If a measuring cell leaks, up to 1 ml a minute of water, methanol or acetonitrile drops through a 10 mm hole in the floor of a laboratory instrument, and this part must catch it under the floor and lead it forward into a soft hose of 6 mm bore and 10 mm outside. Measured from the hole's axis and the floor's flat underside, two M4 screws enter the floor from below, 37 mm forward and 11 mm to either side, and also clamp a 1.5 mm metal bracket under the part; the table is 20 mm down. The room is at 4 to 40 °C, and 600 are needed a year.

Polypropylene withstands water and both solvents, and a small injection mould forms well, flange and hose spigot in one piece, with no joint to leak.

The well is 30 x 30 mm at the top and 14.2 mm deep. It holds about 12 ml, so with a blocked hose a leak of 1 ml a minute takes some 12 minutes to fill it. Walls and floor are 2 mm, and the well tapers by 2° so that it leaves the mould. Its underside stays 3.8 mm above the table.

The spigot points forward, 12 mm below the floor. It grows from 6.4 mm at the tip to about 7 at the root, which stretches the 6 mm hose tight. Its bore starts only 0.4 mm above the well's floor, so little liquid stays behind. The bore widens from 3.6 to 4.1 mm toward the tip, for the slide that forms it.

A flange of 2.2 mm lies flat under the floor and reaches forward to the two screws.

The part in OpenSCAD (millimetres):

```openscad
// Drip tray, as it hangs under the floor; its front is toward -y.
// The axis of the hole in the floor is at x = 0, y = 50. The table is at z = 0,
// and the floor's flat underside at z = FLOOR.
// TRAY_SCREWS are (x, y) in the instrument, where the hole is at x = TRAY_X.

$fn = 96;

eps = 0.01;

CLEAR_4 = 4.5;
FLOOR = 20;
TRAY_X = 123;
TRAY_FLANGE = 2.2;
TRAY_SCREWS = [[TRAY_X - 11, 13], [TRAY_X + 11, 13]];
TRAY_Y = 41;
DRAFT = 2;


// A hole of diameter d, going down from z = 0.
module bore(d, depth) {
    translate([0, 0, -depth - eps])
        cylinder(d = d, h = depth + 2 * eps);
}

// A block with rounded upright corners.
module prism(xs, ys, zs, r) {
    translate([xs[0], ys[0], zs[0]])
        linear_extrude(zs[1] - zs[0])
            offset(r = r)
                translate([r, r])
                    square([xs[1] - xs[0] - 2 * r, ys[1] - ys[0] - 2 * r]);
}

// A square tub going down from z = 0, narrowing by the draft.
// over carries its walls on above z = 0.
module tub(size, r, depth, over = 0) {
    c = size / 2 - r;
    hull()
        for (x = [-c, c], y = [-c, c])
            translate([x, y, -depth])
                cylinder(h = depth + over,
                         r1 = r - depth * tan(DRAFT),
                         r2 = r + over * tan(DRAFT));
}

module tray_room() {
    translate([0, TRAY_Y, FLOOR])
        tub(30, 3, 14.2, over = eps);
}

module tray() {
    difference() {
        union() {
            prism([-19, 19], [7, 60], [FLOOR - TRAY_FLANGE, FLOOR], 4);
            translate([0, TRAY_Y, FLOOR])
                tub(34, 5, 16.2);
            // spigot for hose of 6 bore
            translate([0, 26, 8])
                rotate([90, 0, 0])
                    cylinder(h = 16, r1 = 3.5, r2 = 3.2);
        }
        tray_room();
        translate([0, 28, 8])
            rotate([90, 0, 0])
                cylinder(h = 18 + eps, r1 = 1.8, r2 = 2.05);
        for (p = TRAY_SCREWS)
            translate([p[0] - TRAY_X, p[1], FLOOR])
                bore(CLEAR_4, TRAY_FLANGE);
    }
}

tray();
```
